Task: the fixed axle of a BMX front wheel, symmetrical about the wheel's middle, from which all distances count.

Each side carries, in this order: a sealed bearing with a 12 mm bore, from 34 to 42 mm; a lock nut from 42 to 50, which must clamp the bearing's inner ring; a fork end, 6 mm thick, with a 9.8 mm slot; a washer, 1.5 mm; and an axle nut, 11 mm thick. Both nuts are threaded 3/8 inch × 26. The hub's bore between the bearings is 20 mm.

When the rider lands on this wheel, each bearing presses on the axle with 735 N. Bearings are changed in club workshops, so they should slide off. The wheel is hosed down after racing. We need 3,000 a year.

The load enters at the bearing, 38 mm out, and leaves at the fork, 53 mm out, so the bending grows from the fork to the bearing and stays level from there to the other bearing. In the 11.98 mm seats it makes 735 × 15 / 169 = 65 MPa. The worst place is the relief behind the thread, 8.3 mm in diameter: 735 × (53 − 41.5) / 56 = 151 MPa. Landings repeat, so I use 42CrMo4 hardened and tempered to 34 HRC, and round the relief's corners to 1 mm.

Between the bearings the axle is 15 mm thick, which makes the shoulders at 34 mm and clears the hub. The seats are ground to 11.98 mm, a sliding fit. They end short of the bearing's outer face, so the lock nut presses on the ring and not on the axle.

The stack ends at 50 + 6 + 1.5 + 11 = 68.5 mm. The axle runs to 70.5, so the nut is filled with thread. It is turned one end at a time, hardened, then ground on the seats. Left bare, this steel would rust under the hose and hold the bearings fast. So the axle is blackened and oiled last, and its seats are greased whenever bearings go on.

The model, in FreeCAD:

```python
"""Front axle."""

import FreeCAD as App
import Part
from FreeCAD import Vector

FRONT_HALF = 50
AXLE_THREAD = (9.525, 0.977)  # 3/8 x 26
BEARINGS = {"6001": (12, 28, 8), "6901": (12, 24, 6), "6903": (17, 30, 7), "686": (6, 13, 5)}  # sealed
SLIP_FIT = -0.02
FORK_END_T = 6
WASHER_T = 1.5
AXLE_BODY_D = 15
AXLE_RELIEF_D = 8.3
LOCK_NUT_T = 8
FRONT_END = FRONT_HALF - LOCK_NUT_T


def axle(end, shoulder, tip):
    """Shoulders at both sides, bearing seats out to end, a round relief, threads out to tip."""
    d, seat = AXLE_THREAD[0], BEARINGS["6001"][0] + SLIP_FIT
    stub = [
        (AXLE_BODY_D / 2, shoulder),
        (seat / 2, shoulder),
        (seat / 2, end - 1),
        ((seat - 1) / 2, end - 0.5),
        (AXLE_RELIEF_D / 2, end - 0.5),
        (AXLE_RELIEF_D / 2, end + 1.4),
        (d / 2, end + 2.4),
        (d / 2, tip - 1),
        (d / 2 - 1, tip),
        (0, tip),
    ]
    outline = stub + [(r, -z) for r, z in reversed(stub)]
    wire = Part.makePolygon([Vector(r, 0, z) for r, z in outline + outline[:1]])
    body = Part.Face(wire).revolve(Vector(0, 0, 0), Vector(0, 0, 1), 360)
    relief_edges = [
        e
        for e in body.Edges
        if not e.Degenerated
        and isinstance(e.Curve, Part.Circle)
        and abs(e.Curve.Radius - AXLE_RELIEF_D / 2) < 1e-3
    ]
    return body.makeFillet(1, relief_edges)


shoulder = FRONT_END - BEARINGS["6001"][2]

result = axle(FRONT_END, shoulder, FRONT_HALF + FORK_END_T + WASHER_T + 13)
Part.show(result)
```
